Beside the console of a toy rover stands a slender jointed stalk that carries a small disc, purely for looks; 30,000 a year. It hangs on the end of a crosswise bar, 2 mm fore and aft by 3.5 mm high, whose last 2 mm is free for it. From the bar's centre, the disc's rear face is centred 12.3 mm forward and 24 mm up, and the disc faces forward and 40° upward. The disc is 8.5 mm across and 2 mm thick; its hole has two flats 2.85 mm apart within a 3.52 mm circle. A turning dish antenna sweeps past 30.7 mm above the bar's centre, and the foot board below reaches to 11.7 mm under it. A fingertip may push the tip with 1 N, and nothing is glued.

The free bar end is 2 mm long, so the stalk is one flat piece of 2 mm plywood, cut by laser with its joints engraved on the outer face.

A hub 8.6 mm across surrounds the bar. Its slot narrows from 2.12 to 1.92 mm at the waist and grips the bar, since nothing else holds the stalk upright. At least 2.2 mm of wood stays round the slot.

A lower limb 8 mm wide and an upper one of 3.2 mm lead by an elbow to a knuckle under the disc. From elbow to tip is about 32 mm. A sideways push of 1 N gives 32 N mm, and 32/2.13 = 15 MPa. Three-ply birch bears some 60 MPa along its face grain but only about 10 across it, so the face grain must run up the upper limb. The same push also twists the lower limb. If that were 3.2 mm wide too, it would carry 32/(0.234 × 3.2 × 2²) = 10.7 MPa of shear, where birch plywood bears some 9.5: an overload of more than a tenth. At 8 mm it carries 32/(0.282 × 8 × 2²) = 3.5 MPa, and it still has to be tested. The elbow is rounded to the same width, and stays more than 5 mm above the foot board.

The tip is a peg 2.9 mm wide, 0.05 mm tight between the disc's flats. A 4.2 mm wide neck ends 3 mm from the knuckle and stops the disc. The rounded tip reaches 29 mm up, so the dish passes 1.7 mm above it.

The model, in CadQuery:

```python
"""Stalk. Engraved on its left face, which is on top here.

Drawn with X forward, Y up and the bar's centre at (55, 21.25), then mirrored: in the result that centre is at (-55, 21.25), and forward is -X.
"""

from math import atan2, cos, degrees, dist, radians, sin
import cadquery as cq

PLY = 2.0  # bodywork
FIT = 0.05  # between two cut edges: a tenon is tight along its mortise only; proved on each batch of sheet
RELIEF = 0.12  # sheet varies, so a slot is this much wider than the sheet in it
GRIP = 0.08
LINE_WIDTH, LINE_DEPTH = 0.3, 0.3  # engraved in two passes
ARM_X = 54
ARM_BAR = (19.5, 23)
STALK_HUB_R, STALK_WIDTH, STALK_JOINT_R, ELBOW, KNUCKLE = 4.3, 3.2, 2.3, (62.5, 19), (65, 43.3)
LOWER_LIMB_WIDTH = 8  # a sideways push on the tip twists this limb
STALK_HUB = (ARM_X + PLY / 2, sum(ARM_BAR) / 2)
STALK_ANGLE = 40
STALK_NECK = 3
STALK_TIP = 10
STALK_TIP_WIDTH = 2.9


def polar(origin, length, angle):
    return origin[0] + length * cos(radians(angle)), origin[1] + length * sin(radians(angle))


def bearing(a, b):
    return degrees(atan2(b[1] - a[1], b[0] - a[0]))


def midway(a, b, z=0):
    """A workplane halfway from a to b, with its X along the line between them."""
    origin = ((a[0] + b[0]) / 2, (a[1] + b[1]) / 2, z)
    return cq.Workplane(cq.Plane(origin=origin, xDir=(b[0] - a[0], b[1] - a[1], 0), normal=(0, 0, 1)))


def limb(a, b, width):
    """A bar with round ends centred on a and b."""
    return midway(a, b).slot2D(dist(a, b) + width, width).extrude(PLY)


def groove(a, b):
    return midway(a, b, PLY).rect(dist(a, b), LINE_WIDTH).extrude(-LINE_DEPTH)


def arm_mortise():
    """For a piece that nothing else steadies: the middle of its long sides crushes on the sheet as well."""
    w, h = PLY / 2, (ARM_BAR[1] - ARM_BAR[0]) / 2
    waist_x, waist_y = w - GRIP / 2, h / 3
    end_x, end_y = w + RELIEF / 2, h - FIT / 2
    return (
        cq.Workplane("XY", origin=(*STALK_HUB, 0))
        .polyline([
            (waist_x, waist_y), (end_x, end_y), (-end_x, end_y), (-waist_x, waist_y),
            (-waist_x, -waist_y), (-end_x, -end_y), (end_x, -end_y), (waist_x, -waist_y),
        ])
        .close()
        .extrude(PLY)
    )


tip = polar(KNUCKLE, STALK_TIP - STALK_TIP_WIDTH / 2, STALK_ANGLE)
neck = polar(KNUCKLE, STALK_NECK, STALK_ANGLE)

stalk = (
    cq.Workplane("XY")
    .moveTo(*STALK_HUB)
    .circle(STALK_HUB_R)
    .extrude(PLY)
    .union(limb(STALK_HUB, ELBOW, LOWER_LIMB_WIDTH))
    .union(limb(ELBOW, KNUCKLE, STALK_WIDTH))
    .union(cq.Workplane("XY").moveTo(*KNUCKLE).circle(STALK_JOINT_R).extrude(PLY))
    .union(midway(KNUCKLE, neck).rect(STALK_NECK, STALK_TIP_WIDTH + 1.3).extrude(PLY))
    .union(limb(KNUCKLE, tip, STALK_TIP_WIDTH))
    .cut(arm_mortise())
)

rings = (
    cq.Workplane("XY", origin=(0, 0, PLY))
    .pushPoints([ELBOW, KNUCKLE])
    .circle(1.1 + LINE_WIDTH / 2)
    .circle(1.1 - LINE_WIDTH / 2)
    .extrude(-LINE_DEPTH)
)
stalk = (
    stalk.cut(rings)
    .cut(groove(polar(ELBOW, 1.1, bearing(ELBOW, KNUCKLE)), polar(KNUCKLE, 1.1, bearing(KNUCKLE, ELBOW))))
    .cut(groove(polar(ELBOW, 1.1, bearing(ELBOW, STALK_HUB)), polar(STALK_HUB, 2, bearing(STALK_HUB, ELBOW))))
)

result = stalk.mirror("YZ")
```
